Each wheel drive of a small robotic mower starts at a gear motor whose shaft needs its first gear.

Measured from the motor's mounting face, the 6 mm shaft has a flat, 5.5 mm across, from 9 to 17 mm, where it ends. The gear it drives is moulded acetal: 43 teeth, module 1, 20° pressure angle, with its teeth from 11 to 17.8 mm and its axis 30 mm away. Peak torque is 0.46 N m, in both directions, with frequent reversals. Screw heads stand up to 5.5 mm from the face.

The gearbox is greased and sealed and should outlast the mower. Yearly need: 300,000, two in each machine.

The centre distance settles the teeth: 60 mm less the 43 of the driven gear leaves 17. That is about the fewest that a 20° tooth allows without undercut. I thin the teeth by 0.12 mm at the pitch circle for backlash.

Peak load at the teeth is 0.46 / 0.0085 = 54 N. That is little for steel, but this gear turns 2.5 times for each turn of its partner, so each of its teeth works more often, and steel against acetal runs well. Sintering suits it: a plain 8 mm long gear with a flatted bore comes out of the press in one stroke, with no hobbing or broaching, which pays at 300,000 a year.

The gear uses the whole length of the shaft's flat, and 6 mm of it is in mesh. The bore is 0.05 mm larger than the shaft, which leaves a film's room for retaining compound. Between bore and tooth roots 4.2 mm of metal remains.

The part in CadQuery (millimetres):

```python
"""Motor pinion."""

import math
import cadquery as cq


def on_circle(radius, degrees, centre=(0, 0)):
    return centre[0] + radius * math.cos(math.radians(degrees)), centre[1] + radius * math.sin(math.radians(degrees))


FIRST_STAGE = (1, 17, 43)
BACKLASH = 0.12
PINION_Z = (9, 17)
PINION_BORE = (6.05, 5.55)


def flatted(d, across, z0, z1):
    """A round of diameter d at z0 with one flat, on its +y side."""
    flat = across - d / 2
    x = math.sqrt((d / 2) ** 2 - flat ** 2)
    return (
        cq.Workplane("XY", origin=(0, 0, z0))
        .moveTo(-x, flat)
        .threePointArc((0, -d / 2), (x, flat))
        .close()
        .extrude(z1 - z0)
    )


def gear(module, teeth, z=0.0):
    """The sketch of an involute spur gear, 20 degrees, with a tooth on +x."""
    pitch = module * teeth / 2
    base, tip, root = pitch * math.cos(math.radians(20)), pitch + module, pitch - 1.25 * module

    def involute(r):
        a = math.acos(min(base / r, 1))
        return math.degrees(math.tan(a) - a)

    def half(r):
        return math.degrees((math.pi * module / 2 - BACKLASH * module) / 2 / pitch) + involute(pitch) - involute(r)

    start = max(base, root)
    radii = [start + (tip - start) * f for f in (0, 0.15, 0.4, 0.7, 1)]
    outline = cq.Workplane("XY", origin=(0, 0, z)).moveTo(*on_circle(start, -half(start)))
    for k in range(teeth):
        mid, following = 360 * k / teeth, 360 * (k + 1) / teeth
        rising = [on_circle(r, mid - half(r)) for r in radii]
        falling = [on_circle(r, mid + half(r)) for r in reversed(radii)]
        outline = (
            outline.spline(rising[1:], includeCurrent=True)
            .lineTo(*falling[0])
            .spline(falling[1:], includeCurrent=True)
        )
        a, b = mid + half(start), following - half(start)
        if start - root > 0.1:
            outline = outline.threePointArc(on_circle(root, (a + b) / 2), on_circle(start, b))
        else:
            outline = outline.lineTo(*on_circle(start, b))
    return outline.close()


low, high = PINION_Z
pinion = gear(*FIRST_STAGE[:2], low).extrude(high - low)
pinion = pinion.cut(flatted(*PINION_BORE, low, high))

result = pinion
```
